- Closes the top of a toy gear motor and carries brick plates. Datum: main axis, y = 0 at the output face, z up.
- Frame below: 23.8 x 63.8 mm, top at z = 10, with 2 mm dowels standing 2 mm high at (-9, -3) and (9, -60.8).
- A fixed 2 mm pin lies at z = 10 from y = -5 to -27, half above the frame. Its wheels, 15.7 mm across, turn at y = -12.2 to -14.7 and -22.6 to -25.1.
- The motor's can reaches z = 10.05 between y = -32 and -57 and must be held down.
- Plates rest at z = 20, centred at y = -7.9 and -55.9, with sockets for 4.8 mm studs at 8 mm pitch.
- Screws 2.2 x 19 mm, heads 4.2 mm, at (±7.8, -28.9); their tips must reach z = -7.5.
- Pulls of up to 35 N on the plates; 10,000 a year.

The screws fix the first level: a 19 mm shank that must reach z = -7.5 has its head at z = 11.5. So each head sits at the bottom of a deep well, on a 1.5 mm floor close to the joint it clamps. The wells take the place of two middle studs, at y = -27.9, and the two beside them, at y = -35.9, are left out as well. The other twelve stay, and eight of them hold the plates.

The lid is a moulded ABS box with 1.5 mm walls and roof. The wheels rise to z = 17.8 and the ceiling is at 18.5, which leaves 0.7 mm.

Three ribs come down from the roof to close the upper half of the pin's seats, and they stand clear of the wheels. A fourth ends at z = 10.05 and bears on the motor's can.

Two posts with 2.1 mm holes fit the frame's dowels. Studs and wells form in one half of the tool and the ribs in the other, with 0.6 degrees of draft on the tall faces.

CAD program (FreeCAD, mm):

```python
"""Motor cover."""

import math

import FreeCAD as App
import Part
from FreeCAD import Vector

PITCH = 8
GAP = 0.2  # each piece is this much under the grid
BORE = 4.8  # pin hole and stud socket of the 8 mm brick system
GRIP = 0.06  # studs, pegs and shafts are this much over their seats, along lines where a wall can give
DEEP_DRAFT = 0.6  # tall walls that stand next to other bricks
STUD_D = BORE + GRIP
STUD_H = 1.7
WALL = 1.5
EDGE = 0.2
MOTOR_W, MOTOR_STUDS = 23.8, 8
MOTOR_L = MOTOR_STUDS * PITCH - GAP
MOTOR_TOP = 20
MODULE = 0.5
PINION_TEETH = 10
WHEEL_TEETH = 30
LAY_Z = MODULE * (PINION_TEETH + WHEEL_TEETH) / 2
PINION_L = 5.2
WHEEL_L = 2.5
OUTPUT_L = 4.6
COLLAR_L = 6.8
OUTPUT_Y = -7.4  # outer face of the output wheel
END_PLAY, BEARING_WALL = 0.2, 2.8
GEAR_Y = [OUTPUT_Y - OUTPUT_L - END_PLAY - k * PINION_L for k in range(3)]  # where each double gear's pinion meets its wheel
PIN_D = 2
LAY_PIN_L = 22
CAN_D = 20.1
CAN_L = 25
SPINDLE_L = 9.4
CAN_Y = GEAR_Y[2] - END_PLAY - SPINDLE_L
MOTOR_SCREWS = [(x, -28.9) for x in (-7.8, 7.8)]
MOTOR_DOWELS = [(-9, -3), (9, -60.8)]
DOWEL_D = 2
POST_D = 4.2
CLEAR_D = 2.5
HEAD_ROOM = 4.6
WELL_D = 7


def lean(h, taper=DEEP_DRAFT):
    """How far a drafted wall moves in over a height."""
    return h * math.tan(math.radians(taper))


def oblong(width, length, z, radius=0.3, at=(0, 0)):
    x, y = width / 2 - radius, length / 2 - radius
    arcs = [
        Part.makeCircle(radius, Vector(at[0] + cx, at[1] + cy, z), Vector(0, 0, 1), 90 * k, 90 * k + 90)
        for k, (cx, cy) in enumerate([(x, y), (-x, y), (-x, -y), (x, -y)])
    ]
    edges = []
    for k, arc in enumerate(arcs):
        following = arcs[(k + 1) % 4]
        edges += [arc, Part.makeLine(arc.Vertexes[-1].Point, following.Vertexes[0].Point)]
    return Part.Wire(edges)


def discs(d, places, z, h, taper=0):
    if taper == 0:
        return [Part.makeCylinder(d / 2, h, Vector(x, y, z)) for x, y in places]
    return [Part.makeCone(d / 2, d / 2 - lean(h, taper), h, Vector(x, y, z)) for x, y in places]


def grid(across, along):
    """Places on the brick grid, about the origin."""
    return [((i - (across - 1) / 2) * PITCH, (j - (along - 1) / 2) * PITCH) for i in range(across) for j in range(along)]


def bearing(d, y0, y1, z=0):
    return Part.makeCylinder(d / 2, y1 - y0, Vector(0, y0, z), Vector(0, 1, 0))


OUTPUT_WALL = (-COLLAR_L, -COLLAR_L + BEARING_WALL)
LAY_WALLS = [(GEAR_Y[1] + END_PLAY, GEAR_Y[0] - WHEEL_L - END_PLAY), (GEAR_Y[2] - WHEEL_L - END_PLAY - BEARING_WALL, GEAR_Y[2] - WHEEL_L - END_PLAY)]
CAN_RIB = (CAN_Y - CAN_L + 4, CAN_Y - CAN_L + 4 + WALL)  # holds the motor down
LAY_PIN_Y = (OUTPUT_WALL[0] + LAY_WALLS[1][1] + LAY_PIN_L) / 2


def motor_block(z, h, inset=0):
    wires = []
    for rise in (0, h):
        shrink = inset + lean(rise)
        wires.append(oblong(MOTOR_W - 2 * shrink, MOTOR_L - 2 * shrink, z + rise, 0.6 - lean(rise), (0, -MOTOR_L / 2)))
    return Part.makeLoft(wires, True, True)


def bulkhead(span, z, depth):
    """A cross wall of the motor case, hanging down from z."""
    wires = []
    for drop in (0, depth):
        x = (MOTOR_W - WALL) / 2 - lean(drop)
        y0, y1 = span[0] + lean(drop), span[1] - lean(drop)
        corners = [(-x, y0), (x, y0), (x, y1), (-x, y1), (-x, y0)]
        wires.append(Part.makePolygon([Vector(cx, cy, z - drop) for cx, cy in corners]))
    return Part.makeLoft(wires, True, True)


def lay_seat():
    return bearing(PIN_D, LAY_PIN_Y - LAY_PIN_L - 0.1, LAY_PIN_Y + 0.1, LAY_Z)


height = MOTOR_TOP - LAY_Z
studs = [(x, y - MOTOR_L / 2) for x, y in grid(2, MOTOR_STUDS) if abs(y) > PITCH]

part = motor_block(LAY_Z, height).cut(motor_block(LAY_Z, height - WALL, WALL))

added = [bulkhead(span, MOTOR_TOP - WALL, height - WALL) for span in (OUTPUT_WALL, *LAY_WALLS)]
added.append(bulkhead(CAN_RIB, MOTOR_TOP - WALL, MOTOR_TOP - WALL - CAN_D / 2))
added += discs(WELL_D - 0.4, MOTOR_SCREWS, LAY_Z, height - 1, -DEEP_DRAFT)
added += discs(POST_D, MOTOR_DOWELS, LAY_Z, height - 1, -DEEP_DRAFT)
part = part.multiFuse(added).removeSplitter()

removed = discs(DOWEL_D + 0.1, MOTOR_DOWELS, LAY_Z, height - WALL - 0.5, DEEP_DRAFT)
removed += discs(HEAD_ROOM, MOTOR_SCREWS, LAY_Z + WALL, height, -DEEP_DRAFT)
removed += discs(CLEAR_D, MOTOR_SCREWS, LAY_Z, WALL)
removed.append(lay_seat())
for tool in removed:
    part = part.cut(tool)

part = part.multiFuse(discs(STUD_D, studs, MOTOR_TOP, STUD_H)).removeSplitter()
rims = [e for e in part.Edges if e.CenterOfMass.z > MOTOR_TOP + STUD_H - 0.01]
result = part.makeChamfer(EDGE, rims)
Part.show(result)
```
